Please design one end closure that fits two different box beams in a wet pit. Both beams measure 200 x 100 mm outside and lie with the 200 mm side level. One has an 8 mm wall and 16 mm outer corner radii, the other a 6 mm wall and 12 mm radii. Their ends are cut square.

The closure is welded on and carries no load. It keeps dirt and splash out of the beam. The closed beam must still breathe while it is welded, and condensation has to find a way out near the bottom. Two guide sockets stand on the 8 mm beam and breathe and drain into it, each through a 10 mm hole, so the way out must stay open in service. Each machine has two beams, so four closures, or twelve a year.

One plate can serve both beams if it sits on the end face instead of inside the tube, because only the outside size is common. I make it 194 x 94 mm. That leaves a 3 mm step along the sides for a fillet weld, and the plate still overlaps the thinner 6 mm wall by 3 mm there. Corners of 12 mm radius stay inside both tube outlines: the step is 2.6 mm there on the 8 mm beam and 4.2 mm on the 6 mm one, whose wall the plate still overlaps by 1.8 mm.

With no load to carry, 5 mm of S235 is enough and welds well to either wall. It is laser-cut, hole included, and painted with the beam.

The 8 mm hole sits 32 mm below the middle. It vents the weld and drains the beam down to the last 6 to 8 mm of water. On the 8 mm beam it also passes the sockets' air and water. Lower would drain better but would bring the hole close to the weld.

CAD program (CadQuery, mm):

```python
"""Sill cap."""

import cadquery as cq

CRADLE = (200, 100, 6)
SILL = (200, 100, 8)
PIT_CAP_T = 5

size = (SILL[0] - CRADLE[2], SILL[1] - CRADLE[2], PIT_CAP_T)
holes = [(8, [(0, -32)])]
radius = 12

w, h, t = size

result = cq.Workplane("XY").box(w, h, t).edges("|Z").fillet(radius)
for d, points in holes:
    result = result.faces(">Z").workplane(origin=(0, 0, 0)).pushPoints(points).hole(d)
```
